This link joins the roll joint of a surgical robot's forearm to its tool. The tool tilts about an axis square to the roll axis and 93 mm from the roll joint's seam; the tilt joint's seam lies 39 mm to one side of the roll axis. A handpiece 21 mm thick and 141 mm long above the roll axis swings 50° each way where the axes cross. From the tilt seam outward, a 48 mm bearing sleeve ends at 20.2 mm, a 40 mm reducer ring seats at 22.7 mm with six M2.5 screws on 35 mm, and a belt runs at 38.8 mm. Its motor is 22 mm across and 58 mm long, 70.8 mm from the tilt axis. The roll joint's hub has a 34.94 mm end, 1.6 mm long, and six M2.5 screws on 23.5 mm. Round it, the roll joint's housing carries a stop dog that stands 2.5 mm past the seam, 22.8 to 24 mm from the roll axis and 20° wide, on the tilt joint's side at mid-roll; the roll has to end 102° each way. A 44 x 30 mm circuit board needs room. Drilling thrust is 23 N; five links a year.

The tool has to sit on the roll axis, so the link must go round it. I make a block at the roll joint and a flat cheek, 21 mm thick, that runs past the tool on one side. One milled piece of 6061-T6 keeps both joints square to each other.

The motor lies across the block, parallel to the tilt axis, so a plain belt along the cheek drives the joint. The block's room is 34 x 48 mm, with 3 mm side walls, and takes the board at its open end.

The block ends 42 mm from the seam, with 4 mm corners. At 50° of tilt the handpiece clears it by about 3 mm. The cheek keeps a 2.5 mm web between bearing sleeve and reducer ring, which the screws clamp. Thrust twists the cheek with about 23 x 0.067 = 1.5 N m. An arc groove round the hub's seat ends the roll.

The model, in FreeCAD:

```python
"""Forearm."""

import math
import FreeCAD as App
import Part
from FreeCAD import Vector

CRANK_LENGTH = 93  # seam of axis 4 to axis 5
WRIST_OFFSET = 39  # seam of axis 5 to the drill axis
LIMIT = 100  # of the forearm roll, to each side
OVERTRAVEL = 2  # the stops stand this far past the limits
GAP = 0.5  # between two links
WALL = 2.5
LEAD_IN = 0.3
PRESS = 0.02  # interference of pins and plugs
POCKET_R = 7  # corners of deep pockets
HUB_DOWEL = (2, 6)
CLEAR = {2: 2.4, 2.5: 2.9, 3: 3.4, 4: 4.5, 5: 5.5, 6: 6.6, 8: 9}  # ISO 273 medium
COVER_SCREW = 2.5
LUG_R, LUG_BLEND, WEDGE_ANGLE = 3, 2.5, 30
LUG_SUNK = 0.5


class SMALL:
    ring_t = 2.5
    pad_d, pad_edge = 37, 0.1
    bearing = (35, 44, 5)
    cup_room = 29.5
    hub_face, hub_screw, hub_pcd, dowel_r = 0, 2.5, 23.5, 11.75
    spline_d, spline_w, spline_pcd, spline_screw, spline_z = 40, 5, 35, 2.5, 22.7
    cap_t, tube = 2, (4, 3.5)
    teeth, belt_w, belt_z, flange_t = (32, 16), 4, 38.8, 0.6
    belt_over_plate = 9.2
    plate_screw, plate_span = 2.5, 28


SMALL_DOG_ANGLE = 10
SMALL_DOG_H = 2.5
SMALL_GROOVE, SMALL_GROOVE_CORNER = (21.5, 25.3), 1.2
TUBE_LENGTH = 47  # plain guide tube of the forearm roll
TUBE_GLAND = (0.8, 1.5)
BUSH_SOCKET, BUSH_END_FLOAT = 1.2, 0.2  # of the bush that steadies a tube's head in the guard
GUARD_GAP = 0.5  # over the large pulleys
SLEEVE_D, SLEEVE_TOP = 48, 20.2  # the small joints' bearing housing
PROBE_D, PROBE_R, PROBE_SCREW_R = 3, 21.7, 28  # the small joints' encoder reader
PLATE_T = 3.04
BELT_PITCH = 2
BELT_TEETH = 95  # tool pitch
SPOT_D, SPOT_DEPTH, BOND_THREAD = 6.5, 0.2, 8  # the bonding point's spot face, which is masked and stays bare
CRANK_HALF = 27
BLOCK_FRONT = 42
BLOCK_END = 22
BLOCK_EDGE = 4
CHEEK_INNER = -56
CHEEK_SEAM = -77
CHEEK_SCREWS = (5, 58)
CHEEK_SCREW_Z = 24.9
CHEEK_LUG_ANGLE = 48
CHEEK_INSIDE = 21.5
BLOCK_INSIDE = 24
BLOCK_REAR_WALL = 5
END_SCREWS = ((4.5, 23), (38, 23))
PLUG_AT, PLUG_D = (-10, 8), 14


def placed(origin, x_dir, z_dir):
    """The placement of a plane, given its x direction and its normal."""
    return App.Placement(origin, App.Rotation(x_dir, z_dir.cross(x_dir), z_dir, "ZXY"))


FRONT = placed(Vector(0, 0, 0), Vector(1, 0, 0), Vector(0, -1, 0))  # sketches in x and z, heights along -y
SIDE = placed(Vector(0, 0, 0), Vector(0, 1, 0), Vector(1, 0, 0))  # sketches in y and z, heights along x


def polar(radius, angle, centre=Vector(0, 0, 0)):
    return centre + Vector(radius * math.cos(math.radians(angle)), radius * math.sin(math.radians(angle)), 0)


def bolt_circle(diameter, count, start=0):
    return [polar(diameter / 2, start + 360 * k / count) for k in range(count)]


def mirrored_v(points):
    return [Vector(u, side * v, 0) for u, v in points for side in (1, -1)]


def line(start, end):
    return Part.LineSegment(start, end).toShape()


def arc(start, middle, end):
    return Part.Arc(start, middle, end).toShape()


def oblong(u0, u1, v0, v1):
    return Part.makePolygon([Vector(u0, v0, 0), Vector(u1, v0, 0), Vector(u1, v1, 0), Vector(u0, v1, 0), Vector(u0, v0, 0)])


def round_ended(u0, u1, radius):
    """Square at u0, with a half round about u1."""
    a, b, c, d = Vector(u1, radius, 0), Vector(u0, radius, 0), Vector(u0, -radius, 0), Vector(u1, -radius, 0)
    return Part.Wire([line(a, b), line(b, c), line(c, d), arc(d, Vector(u1 + radius, 0, 0), a)])


def lugged_cheek():
    """The cheek's outline with screw lugs blended into its round end."""
    centre = Vector(CRANK_LENGTH, 0, 0)
    lug_at, blend_at, apart = CRANK_HALF + LUG_SUNK, CRANK_HALF + LUG_BLEND, LUG_R + LUG_BLEND
    spread = math.degrees(math.acos((lug_at**2 + blend_at**2 - apart**2) / (2 * lug_at * blend_at)))
    a, b = Vector(CRANK_LENGTH, CRANK_HALF, 0), Vector(GAP, CRANK_HALF, 0)
    c, d = Vector(GAP, -CRANK_HALF, 0), Vector(CRANK_LENGTH, -CRANK_HALF, 0)
    edges = [line(a, b), line(b, c), line(c, d)]
    start, angle = d, -90
    for lug_angle in (-CHEEK_LUG_ANGLE, CHEEK_LUG_ANGLE):
        lug = polar(lug_at, lug_angle, centre)
        roots, middles, tips = [], [], []
        for side in (-1, 1):
            blend = polar(blend_at, lug_angle + side * spread, centre)
            root = polar(CRANK_HALF, lug_angle + side * spread, centre)
            tip = lug + (blend - lug) * (LUG_R / apart)
            way = (root - blend) + (tip - blend)
            roots.append(root)
            tips.append(tip)
            middles.append(blend + way * (LUG_BLEND / way.Length))
        edges += [
            arc(start, polar(CRANK_HALF, (angle + lug_angle - spread) / 2, centre), roots[0]),
            arc(roots[0], middles[0], tips[0]),
            arc(tips[0], polar(lug_at + LUG_R, lug_angle, centre), tips[1]),
            arc(tips[1], middles[1], roots[1])]
        start, angle = roots[1], lug_angle + spread
    edges.append(arc(start, polar(CRANK_HALF, (angle + 90) / 2, centre), a))
    return Part.Wire(edges)


def prism(wire, start, end, plane=FRONT, radius=0, corners_at=None):
    """Extrudes an outline; radius rounds its corners, or only those at u = corners_at."""
    solid = Part.Face(wire).translated(Vector(0, 0, start)).extrude(Vector(0, 0, end - start))
    if radius:
        uprights = [e for e in solid.Edges if e.BoundBox.ZLength > end - start - 0.001
                    and (corners_at is None or abs(e.CenterOfMass.x - corners_at) < 0.001)]
        solid = solid.makeFillet(radius, uprights)
    return solid.transformed(plane.toMatrix())


def holes(diameter, points, start, end, plane=FRONT):
    return [Part.makeCylinder(diameter / 2, end - start, p + Vector(0, 0, start)).transformed(plane.toMatrix()) for p in points]


def turned(profile, plane):
    """Revolves a list of (diameter, height) about the plane's normal."""
    points = [Vector(d / 2, 0, z) for d, z in profile]
    section = Part.Face(Part.makePolygon(points + points[:1]))
    return section.revolve(Vector(0, 0, 0), Vector(0, 0, 1), 360).transformed(plane.toMatrix())


def sector(radii, middle, half_angle):
    inner, outer = ([polar(r, middle + a) for a in (-half_angle, 0, half_angle)] for r in radii)
    return Part.Wire([arc(*inner), line(inner[2], outer[2]), arc(*outer[::-1]), line(outer[0], inner[0])])


def belt_centres(joint, teeth):
    """The distance between the pulleys at which a belt of so many teeth lies taut."""
    r1, r2 = (n * BELT_PITCH / (2 * math.pi) for n in joint.teeth)
    distance = teeth * BELT_PITCH / 3
    for _ in range(30):
        a = math.asin((r1 - r2) / distance)
        distance = (teeth * BELT_PITCH - r1 * (math.pi + 2 * a) - r2 * (math.pi - 2 * a)) / (2 * math.cos(a))
    return distance


j = SMALL
cap_top = j.spline_z + j.spline_w + j.cap_t
motor_reach = j.belt_over_plate + PLATE_T
pulley_top = j.belt_z + (j.belt_w + 1) / 2 + j.flange_t
tube_seat = j.tube[0] + 0.1
tube_exit = j.tube[1] + 0.1
tube_gland = j.tube[0] + 2 * TUBE_GLAND[0]
tube_top = pulley_top + GUARD_GAP + BUSH_SOCKET - BUSH_END_FLOAT
TUBE_FOOT = tube_top - TUBE_LENGTH
WRIST_JOINT = placed(Vector(CRANK_LENGTH, -WRIST_OFFSET, 0), Vector(-1, 0, 0), Vector(0, -1, 0))
FOREARM_PAD = placed(Vector(0, 0, 0), Vector(0, 0, -1), Vector(-1, 0, 0))
FOREARM_LEDGE = WRIST_OFFSET + j.belt_z - motor_reach
BOND = placed(Vector(36.5, -FOREARM_LEDGE, -18), Vector(1, 0, 0), Vector(0, -1, 0))  # the bonding point, with x along the tag

CHEEK_OUTLINE = round_ended(GAP, CRANK_LENGTH, CRANK_HALF)
CHEEK_LUGS = [polar(CRANK_HALF + LUG_SUNK, side * CHEEK_LUG_ANGLE, Vector(CRANK_LENGTH, 0, 0)) for side in (1, -1)]
CHEEK_POINTS = mirrored_v([(x, CHEEK_SCREW_Z) for x in CHEEK_SCREWS]) + CHEEK_LUGS

floor, ledge = WRIST_OFFSET + cap_top, FOREARM_LEDGE

# the lugs stand full for 7.5 from the seam, then run out into the wall
lug_height = LUG_SUNK + LUG_R + 0.1
lug_end = -CHEEK_SEAM - 7.5
lug_tip = lug_end - lug_height / math.tan(math.radians(WEDGE_ANGLE))
lugged = lugged_cheek()
wide = round_ended(GAP - lug_height, CRANK_LENGTH, CRANK_HALF + lug_height)
wedges = Part.makeLoft([CHEEK_OUTLINE.translated(Vector(0, 0, lug_tip)), wide.translated(Vector(0, 0, lug_end))], True, True)
wedges = wedges.transformed(FRONT.toMatrix()).common(prism(lugged, lug_tip, lug_end))

# the pad that centres the link in its output bearing, clamps the inner race and turns in the bearing ring
bore, c = j.bearing[0], j.pad_edge
pad = turned([
    (0, -GAP), (j.pad_d, -GAP), (j.pad_d, j.ring_t - c), (j.pad_d - 2 * c, j.ring_t),
    (bore + 2 * c, j.ring_t), (bore, j.ring_t - c), (bore, j.hub_face), (0, j.hub_face)], FOREARM_PAD)

block = prism(oblong(GAP, BLOCK_FRONT, -CRANK_HALF, CRANK_HALF), -BLOCK_END, -CHEEK_INNER, FRONT, BLOCK_EDGE, BLOCK_FRONT)
cheek = prism(CHEEK_OUTLINE, -CHEEK_INNER, lug_tip)
forearm = block.multiFuse([cheek, wedges, prism(lugged, lug_end, -CHEEK_SEAM), pad]).removeSplitter()

probe_end = CRANK_LENGTH - PROBE_SCREW_R - 4
cuts = [
    prism(round_ended(BLOCK_REAR_WALL, CRANK_LENGTH, CHEEK_INSIDE), floor, -CHEEK_SEAM, FRONT, POCKET_R, BLOCK_REAR_WALL),
    prism(oblong(BLOCK_REAR_WALL, probe_end, -CHEEK_INSIDE, CHEEK_INSIDE), ledge, floor, FRONT, POCKET_R),
    prism(oblong(BLOCK_REAR_WALL, BLOCK_FRONT - 3, -11.5, 11.5), ledge - 8, ledge, FRONT, POCKET_R),  # window for the motor
    prism(oblong(BLOCK_REAR_WALL, BLOCK_FRONT - 3, -BLOCK_INSIDE, BLOCK_INSIDE), -BLOCK_END, ledge - 8, FRONT, POCKET_R + 1.5),
    prism(oblong(BLOCK_FRONT + 1, probe_end, -CHEEK_INSIDE, CHEEK_INSIDE), WALL - CHEEK_INNER, ledge, FRONT, POCKET_R)]

# the seats of the bearing housing and the circular spline, on each side of a web, and the way for the encoder probe
face = -CHEEK_INNER - WRIST_OFFSET
cuts.append(turned([
    (0, face), (SLEEVE_D + 2 * LEAD_IN, face), (SLEEVE_D, face + LEAD_IN), (SLEEVE_D, SLEEVE_TOP), (j.cup_room, SLEEVE_TOP),
    (j.cup_room, j.spline_z), (j.spline_d, j.spline_z), (j.spline_d, cap_top - LEAD_IN), (j.spline_d + 2 * LEAD_IN, cap_top),
    (0, cap_top)], WRIST_JOINT))
cuts += holes(CLEAR[j.spline_screw], bolt_circle(j.spline_pcd, 6, 30), SLEEVE_TOP, j.spline_z, WRIST_JOINT)
cuts += holes(PROBE_D + 1.2, [Vector(PROBE_R, 0, 0)], SLEEVE_TOP, cap_top, WRIST_JOINT)
cuts += holes(2, [Vector(PROBE_SCREW_R, 0, 0)], cap_top - 5.5, cap_top, WRIST_JOINT)

# for the hub's screws and dowel, and for the guide tube with its O-ring. The edge that the wires leave over is rounded by hand
through = -BLOCK_REAR_WALL
cuts += holes(j.hub_screw, bolt_circle(j.hub_pcd, 6, 30), through, j.hub_face, FOREARM_PAD)
for d, foot in ((tube_exit, through), (tube_seat, TUBE_FOOT), (tube_gland, j.hub_face - TUBE_GLAND[1])):
    cuts += holes(d, [Vector(0, 0, 0)], foot, j.hub_face, FOREARM_PAD)
cuts += holes(HUB_DOWEL[0] + PRESS, [Vector(j.dowel_r, 0, 0)], through, j.hub_face, FOREARM_PAD)

# the arc in which the housing's dog runs; its ends are the joint's stops
groove = sector(SMALL_GROOVE, 90, LIMIT + OVERTRAVEL + SMALL_DOG_ANGLE)
cuts.append(prism(groove, -GAP - SMALL_DOG_H, -GAP, FOREARM_PAD, SMALL_GROOVE_CORNER))

plate_screws = mirrored_v([(belt_centres(j, BELT_TEETH), j.plate_span / 2)])
cuts += holes(j.plate_screw, plate_screws, ledge - 8 - WRIST_OFFSET, ledge - WRIST_OFFSET, WRIST_JOINT)
cuts += holes(COVER_SCREW, CHEEK_POINTS, -CHEEK_SEAM - 7, -CHEEK_SEAM)
cuts += holes(2, mirrored_v(END_SCREWS), -BLOCK_END, 7 - BLOCK_END)
cuts += holes(PLUG_D, [Vector(*PLUG_AT, 0)], BLOCK_FRONT - 3, BLOCK_FRONT, SIDE)
cuts += holes(SPOT_D, [Vector(0, 0, 0)], -SPOT_DEPTH, 0, BOND)
cuts += holes(3, [Vector(0, 0, 0)], -BOND_THREAD, 0, BOND)

for tool in cuts:
    forearm = forearm.cut(tool)

result = forearm.removeSplitter()
Part.show(result)
```
